- Job: closes the upper starboard side of a survey vehicle's flooded bow and lets water in and air out.
- Datum: nose tip, on the hull's axis.
- Hull form: 500 mm radius from 1696 mm aft; ahead of that an arc of 3570 mm radius, down to 166 mm radius at 188 mm aft.
- Seam centre line in side view (aft, up): (188, 128), (255, 62), (940, 62), (1325, 306), with corner radii 40, 60, 120 and 90. Both ends run straight up to the vertical centre plane, where the port panel meets it. Neighbours stay 1 mm back from the line.
- Support: three aluminium frames, 40 mm wide, centred 402, 975 and 1325 mm aft. Their rims lie 5.2 mm under the hull form.
- Environment: sea water to 61 MPa, on both faces.
- Five a year.

The panel curves both ways, so rolled sheet will not do. Five a year suit vacuum forming in ASA over a simple tool, with the outline, openings and grooves routed afterwards.

The wall is 5 mm, which leaves 0.2 mm over the frames. The edge stays 1 mm inside the seam line, for a 2 mm gap. Two flush M6 screws hold it at each frame.

Water enters by a 126 × 24 mm slot near the lower edge. A row of fifteen 7 mm holes climbs almost to the crown and lets air out. Farther aft the crown rises another 120 mm, and the air there leaves by the 2 mm gap to the port panel. Sixty-two grooves run round the panel; at 1.2 mm deep they leave 3.8 mm of wall.

Shrinkage sets the screw holes. At 61 MPa ASA shortens about 0.7%, or 6 mm between the end screws, while the frame hardly moves. Plain holes take up only a fraction. To stretch the panel by the other 0.6% takes 13 MPa, or 20 kN over the 1500 mm² of its fore end, and a screw hole in 5 mm of ASA bears about 1.5 kN. So six plain holes tear, most easily at the aft end, 9 mm from the edge. Only the lower aft screw therefore has a plain hole. The other five stand in the middle of countersunk slots that point at it, and let the panel slide each way by 1% of the distance: about 2 mm at the aft frame, 4 mm at the middle one and 9.5 mm at the fore one. The seabed takes 0.8%, since the cold there adds 0.1%, and a panel at 60 °C on deck grows by 0.4%. The screws are only turned in until they are snug, so that the panel can slide. At the seabed the seam at its fore end opens from 2 mm to about 11 mm, which does no harm in a flooded bow. Heat closes it: at 60 °C the fore end would move 4.5 mm forward, press on the neighbour ahead and perhaps tear the one plain hole. A panel fitted at 20 °C fills the gap at about 38 °C, so on deck it must be shaded and kept wet, to stay below 35 °C. The slotted panel still needs a pressure test.

The model, in build123d:

```python
"""Right upper panel."""

import math
from functools import cache
from typing import NamedTuple
from build123d import *

LENGTH, HULL_R = 5600, 500
BOW_X, BOW_OGIVE = -1696, 3570                 # where the taper starts, and its radius
TAIL_X, TAIL_OGIVE = -4370, 2150
SKIN, SEAM = 5, 2
NOSE_SEAM, PANEL_FORE, PANEL_AFT = -396, -188, -1325
SHOULDER_SEAM, SAIL_SEAM, DECK_SEAM, CAP_SEAM = -2030, -2525, -3735, -5420
BOW_JOINT, TAIL_JOINT, BAND = -1716, -4310, 20  # section joints; the band that each frame shows
COVER_EDGE = 17
BAND_Z = 62                                    # half the width of the band between the upper and lower panels
PANEL_CORNERS = [(PANEL_FORE, 128, 40), (-255, BAND_Z, 60), (-940, BAND_Z, 120), (PANEL_AFT, 306, 90)]   # x, z, radius
RIB_PITCH, RIB_R, RIB_DEPTH = 18, 4, 1.2
VENTS = [-838, -665, -492, -321]               # middles of the flood slots
VENT_LENGTH, VENT_WIDTH, VENT_Z = 126, 24, 93
PERFORATION_X, PERFORATION_D, PERFORATION_ANGLES = -705, 7, range(16, 88, 5)
SCANNER_X, SCANNER_D = -475, 56
FRAME = 40
FRAMES = {"nose": -382, "bow": -955, "bow tunnel": -1305, "bow joint": BOW_JOINT + FRAME, "fore joint": BOW_JOINT,
          "boom": -2010, "fore battery": -2505, "aft battery": -3715, "aft joint": TAIL_JOINT + FRAME,
          "tail joint": TAIL_JOINT, "stern tunnel": -4660, "fin": -5010, "tail": -5392}     # their forward faces
MID_BARS = (52.5, 127.5)
STRINGER_ANGLES = (6.5, 173.5, -173.5, -6.5)
STRINGER_SCREWS = (-530, -630, -730, -840)
BATTEN_X = (-2830, -3130, -3430)
COVER_POSTS_X = (-2935, -3325)
ARRAY_POSTS_X, EAR_ANGLE = (-2775, -3025, -3252, -3479), 21.9       # for screws of other skins, on the flank and the belly
SADDLE_X = (-2600, -3020)
PITCH = {4: 0.7, 5: 0.8, 6: 1, 8: 1.25, 10: 1.5, 12: 1.75, 16: 2, 20: 2.5}
CLEARANCE = {4: 4.5, 5: 5.5, 6: 6.6, 8: 9, 10: 11, 12: 13.5, 16: 17.5}
BASE = (Align.CENTER, Align.CENTER, Align.MIN)


class Holes(NamedTuple):
    """Like holes, each along -z of its place. A tapped one has its thread's diameter and depth."""
    places: list
    d: float
    depth: float
    tap: bool = False
    sink: float = 0
    bore: tuple = ()
    ream: bool = False
    above: float = 1
    fine: float = 0
    point: bool = False                        # the drill's point shows

    @property
    def core(self):
        """Diameter and depth of the tap drill."""
        step = 0.05 if self.d < 13 else 0.25
        pitch = self.fine or PITCH[self.d]
        return round((self.d - pitch) / step) * step, self.depth + 3 * pitch


def countersink(d, sink, depth):
    """90 degrees; with spline faces, which cut a doubly curved skin more surely than a cone does."""
    profile = [(0, 1), (sink / 2 + 1, 1), (d / 2, (d - sink) / 2), (d / 2, -depth), (0, -depth)]
    return turned(Turning(profile, edge=0)).solid().transform_geometry(Matrix())


def drill(*groups):
    for holes in groups:
        if not holes.places:
            continue
        with Locations(*holes.places):
            if holes.sink:
                add(countersink(holes.d, holes.sink, holes.depth), mode=Mode.SUBTRACT)
            elif holes.point:
                add(turned(Turning([(0, 1), *steps(1, (holes.d, -holes.depth)), (0, -holes.depth - 0.3 * holes.d)], edge=0)), mode=Mode.SUBTRACT)
            elif holes.bore:
                CounterBoreHole(holes.d / 2, holes.bore[0] / 2, holes.bore[1], holes.depth)
            else:
                for d, depth in [(holes.d, holes.depth)] + ([holes.core] if holes.tap else []):
                    with Locations((0, 0, -depth)):
                        Cylinder(d / 2, depth + holes.above, align=BASE, mode=Mode.SUBTRACT)


def countersunk(places, screw, depth):
    """ISO 10642."""
    return Holes(places, CLEARANCE[screw], depth + 1, sink=2.24 * screw)


def rounded_polygon(corners):
    """Corners (x, y, radius)."""
    with BuildSketch() as shape:
        Polygon(*[c[:2] for c in corners], align=None)
        for x, y, radius in corners:
            if radius:
                fillet(shape.vertices().sort_by_distance((x, y, 0))[0], radius)
    return shape.sketch


class Turning(NamedTuple):
    """Half a section, clockwise: points (r, z), or (r, z, radius) after an arc.

    Grooves are (r at the bottom, from z, to z). A nut thread stands at its core in the profile.
    """
    profile: list
    grooves: tuple = ()
    threads: tuple = ()
    edge: float = 0.5


def half_section(turning):
    """With a lead-in chamfer on every square outside edge."""
    points = turning.profile
    with BuildSketch() as section:
        with BuildLine():
            for a, b in zip(points, points[1:] + points[:1]):
                RadiusArc(a[:2], b[:2], b[2]) if len(b) > 2 else Line(a[:2], b[:2])
        make_face()
        for a, b, c in zip(points[-1:] + points, points, points[1:] + points[:1]):
            before, after = Vector(b[:2]) - Vector(a[:2]), Vector(c[:2]) - Vector(b[:2])
            square = len(b) == len(c) == 2 and abs(before.dot(after)) < 1e-6 and before.cross(after).Z < 0
            starts = [t for t in turning.threads if t.start == b[1] and abs(t.d / 2 - b[0]) < t.pitch]
            size = (0.7 if starts[0].male else 0.5) * starts[0].pitch if starts else turning.edge
            if b[0] and square and 0 < size < min(before.length, after.length) - 0.5:
                chamfer(section.vertices().sort_by_distance((*b[:2], 0))[0], size)
    return section.sketch


def turned(turning):
    section = half_section(turning)
    hollows = [(t.d / 2, t.start, t.end) for t in turning.threads if not t.male]
    with BuildPart() as part:
        with BuildSketch(Plane.XZ):
            add(section)
            for r, z0, z1 in turning.grooves:
                with Locations((r + 50, (z0 + z1) / 2)):
                    Rectangle(100, abs(z1 - z0), mode=Mode.SUBTRACT)
            for r, z0, z1 in hollows:
                with Locations((0, (z0 + z1) / 2)):
                    Rectangle(2 * r, abs(z1 - z0), mode=Mode.SUBTRACT)
        revolve(axis=Axis.Z)
    return part.part


def steps(z, *rounds):
    """Profile points from z on: each round is (diameter, the z that it runs to)."""
    points = []
    for d, end in rounds:
        points += [(d / 2, z), (d / 2, end)]
        z = end
    return points


def taper(x):
    """The end of the hull that x lies toward: its way, start, ogive radius, the centre and radius of its round tip."""
    way, start, ogive, tip = (1, BOW_X, BOW_OGIVE, 0) if x > -LENGTH / 2 else (-1, TAIL_X, TAIL_OGIVE, -LENGTH)
    run = abs(tip - start)
    round_r = (ogive ** 2 - run ** 2 - (ogive - HULL_R) ** 2) / (2 * (ogive - run))
    return way, start, ogive, tip - way * round_r, round_r


def hull_r(x, depth=0.0):
    """The radius at x of the surface that lies depth under the outside."""
    way, start, ogive, centre, round_r = taper(x)
    if way * (x - start) <= 0:
        return HULL_R - depth
    if (x - start) / (centre - start) <= (ogive - depth) / (ogive - round_r):
        return math.sqrt((ogive - depth) ** 2 - (x - start) ** 2) - ogive + HULL_R
    return math.sqrt(max((round_r - depth) ** 2 - (x - centre) ** 2, 0))


def on_hull(x, angle, depth=0.0):
    """A place on the outside, or depth under it, with z pointing out and x forward."""
    lean = math.degrees(math.atan2(hull_r(x - 0.01) - hull_r(x + 0.01), 0.02))
    return Rot(angle - 90, 0, 0) * Pos(x, 0, hull_r(x)) * Rot(0, lean, 0) * Pos(0, 0, -depth)


@cache
def hull_outline(depth):
    """Half the lengthwise section."""
    with BuildSketch() as outline:
        with BuildLine():
            ends = []
            for x in (0, -LENGTH):
                way, start, ogive, centre, round_r = taper(x)
                blend = start + (centre - start) * (ogive - depth) / (ogive - round_r)
                tip = x - way * depth
                for a, b in ((start, blend), (blend, tip)):
                    ThreePointArc(*[(s, hull_r(s, depth) * (s != tip)) for s in (a, (a + b) / 2, b)])
                ends.append(((start, HULL_R - depth), (tip, 0)))
            for a, b in zip(*ends):
                Line(a, b)
        make_face()
    return outline.sketch


def hull_wall(fore, aft, first, span, ribs=()):
    """The skin between two stations, from the angle first on, with a groove at each of ribs."""
    with BuildPart() as wall:
        with BuildSketch(Plane.XY.rotated((first, 0, 0))):
            add(hull_outline(0))
            add(hull_outline(SKIN), mode=Mode.SUBTRACT)
            with Locations(((fore + aft) / 2, 0)):
                Rectangle(fore - aft, 4 * HULL_R, mode=Mode.INTERSECT)
            if ribs:
                with Locations(*[(x, hull_r(x, RIB_DEPTH - RIB_R)) for x in ribs]):
                    Circle(RIB_R, mode=Mode.SUBTRACT)
        revolve(axis=Axis.X, revolution_arc=span)
    return wall.part


def middle(frame):
    return FRAMES[frame] - FRAME / 2


HALF = SEAM / 2
SCREW_IN = 10                                  # from a seam to its screws
SCREW_ANGLE = math.degrees(SCREW_IN / HULL_R)
SIDE_CARRIERS = (-20, -160)
BOW_END, MID_FORE = BOW_JOINT + BAND + HALF, BOW_JOINT - BAND - HALF
MID_AFT, TAIL_FORE = TAIL_JOINT + BAND + HALF, TAIL_JOINT - BAND - HALF


def rows(*stations):
    return [(x, angle) for x, *angles in stations for angle in angles]


def other_side(screws):
    return [(x, 180 - angle) for x, angle in screws]


def both_sides(screws):
    return screws + other_side(screws)


def upside_down(screws):
    return [(x, -angle) for x, angle in screws]


PANEL_SCREWS = rows((NOSE_SEAM, 32, 70), (middle("bow"), 26, 70), (PANEL_AFT + SCREW_IN, 56, 80))
CHEEK_SCREWS = rows((NOSE_SEAM - SCREW_IN, 9.5, -9.5), *[(x, STRINGER_ANGLES[0], STRINGER_ANGLES[3]) for x in STRINGER_SCREWS],
                    (PANEL_AFT - SCREW_IN, 36, 16, -16, -36), (BOW_END + SCREW_IN - HALF, 37.5, 7.5, -22.5, -37.5))
SCREWS = {
    "nose": both_sides(rows((NOSE_SEAM + SCREW_IN, 9.5, -9.5))),
    "upper panel": PANEL_SCREWS,
    "lower panel": upside_down(PANEL_SCREWS),
    "cheek": CHEEK_SCREWS,
    "bow crown": both_sides(rows((PANEL_AFT - SCREW_IN, 62), (BOW_END + SCREW_IN - HALF, 67.5))),
    "fore crown": both_sides(rows((MID_FORE - SCREW_IN + HALF, 67.5), (SHOULDER_SEAM + SCREW_IN, 62))),
    "fore side": rows((MID_FORE - SCREW_IN + HALF, 4, 37.4), (SHOULDER_SEAM + SCREW_IN, 4, 37.4)),
    "shoulder": rows((SHOULDER_SEAM - SCREW_IN, 0, 30, 60), (SAIL_SEAM + SCREW_IN, 2, 13)),
    "cover": rows((SAIL_SEAM - SCREW_IN, 30, 60), (DECK_SEAM + SCREW_IN, 30, 60), *[(x, COVER_EDGE + SCREW_ANGLE) for x in BATTEN_X],
                  *[(x, MID_BARS[0]) for x in COVER_POSTS_X]),
    "sail nose": both_sides(rows((SHOULDER_SEAM - SCREW_IN, 69), (SAIL_SEAM + SCREW_IN, 69))),
    "sail": both_sides(rows((SAIL_SEAM - SCREW_IN, 69), (DECK_SEAM + SCREW_IN, 69))),
    "fore flank": rows((MID_FORE - SCREW_IN + HALF, -22.5, -52.5), (SHOULDER_SEAM + SCREW_IN, -12, -42)),
    "flank": rows((SHOULDER_SEAM - SCREW_IN, -12, -42), (SAIL_SEAM - SCREW_IN, 8, -43), (DECK_SEAM + SCREW_IN, 8, -43),
                  *[(x, COVER_EDGE - SCREW_ANGLE) for x in BATTEN_X], *[(x, SIDE_CARRIERS[0]) for x in ARRAY_POSTS_X]),
    "aft flank": rows((DECK_SEAM - SCREW_IN, 8, -43), (MID_AFT + SCREW_IN - HALF, -7.5, -52.5)),
    "belly": both_sides(rows((MID_FORE - SCREW_IN + HALF, -82.5), (SHOULDER_SEAM, -73), (DECK_SEAM, -72), (MID_AFT + SCREW_IN - HALF, -82.5),
                             *[(x, EAR_ANGLE - 90) for x in SADDLE_X])),
    "aft deck": both_sides(rows((DECK_SEAM - SCREW_IN, 24, 64), (MID_AFT + SCREW_IN - HALF, 22.5, 67.5))),
    "tail panel": rows((TAIL_FORE - SCREW_IN + HALF, 22.5, 67.5), (middle("stern tunnel"), 20, 70), (middle("fin") - 4, 20, 70), (CAP_SEAM + 9, 20, 70)),
    "tail cap": rows((CAP_SEAM - 9, 45, 135, -135, -45)),
}


def skin_holes(skin):
    return countersunk([on_hull(x, angle) for x, angle in SCREWS[skin]], 6, 2 * SKIN)


FIXED, SLIDE = 4, 0.01                         # the panel's lower aft screw; a slot's run each way, for each mm from it


def countersunk_slot(holes, place, fixed):
    """In line with the fixed screw, toward which the panel shrinks; with spline faces, like a countersink."""
    way = (place.inverse() * fixed).position
    with BuildPart() as slot:
        for z, width in ((1, holes.sink + 2), ((holes.d - holes.sink) / 2, holes.d), (-holes.depth, holes.d)):
            with BuildSketch(Plane.XY.offset(z)):
                SlotCenterToCenter(2 * SLIDE * way.length, width)
        loft(ruled=True)
    return place * Rot(0, 0, math.degrees(math.atan2(way.Y, way.X))) * slot.part.solid().transform_geometry(Matrix())


def panel_outline(grow):
    """A ribbed panel seen from the side, grown by that much all round."""
    with BuildSketch() as outline:
        add(rounded_polygon([(PANEL_FORE, 2 * HULL_R, 0), *PANEL_CORNERS, (PANEL_AFT, 2 * HULL_R, 0)]))
        offset(amount=grow, kind=Kind.INTERSECTION)
    return outline.sketch


RIBS = range(PANEL_FORE - RIB_PITCH, PANEL_AFT + 2 * SCREW_IN, -RIB_PITCH)
PERFORATIONS = Holes([on_hull(PERFORATION_X, angle) for angle in PERFORATION_ANGLES], PERFORATION_D, 2 * SKIN)


def panel_side_view(up):
    """The upper (1) or lower (-1) panel with its flood slots."""
    with BuildSketch() as view:
        add(panel_outline(-HALF))
        with Locations(*[(x, VENT_Z) for x in (VENTS if up < 0 else VENTS[:1])]):
            RectangleRounded(VENT_LENGTH, VENT_WIDTH, 9, mode=Mode.SUBTRACT)
        if up < 0:
            mirror(about=Plane.XZ, mode=Mode.REPLACE)
    return view.sketch


@cache
def scanner_notch():
    with BuildSketch() as notch:
        with Locations((SCANNER_X, 0)):
            Circle(SCANNER_D / 2 + 3)
    return notch.sketch


@cache
def ribbed_panel(up):
    """The port half; each panel is parted on the centre line."""
    with BuildPart() as panel:
        add(hull_wall(PANEL_FORE + 9, PANEL_AFT - 9, 0 if up > 0 else -95, 95, RIBS))
        with BuildSketch(Plane.XZ.offset(-HALF)):
            add(panel_side_view(up))
        extrude(amount=-HULL_R, mode=Mode.INTERSECT)
        if up > 0:
            holes = skin_holes("upper panel")
            fixed = holes.places[FIXED]
            drill(PERFORATIONS, holes._replace(places=[fixed]))
            for place in holes.places:
                if place is not fixed:
                    add(countersunk_slot(holes, place, fixed), mode=Mode.SUBTRACT)
        else:
            extrude(scanner_notch(), amount=-HULL_R, mode=Mode.SUBTRACT)
            drill(skin_holes("lower panel"))
    return panel.part


piece = ribbed_panel(1)

with BuildPart() as part:
    add(piece)
    mirror(about=Plane.XZ, mode=Mode.REPLACE)

result = part.part
```
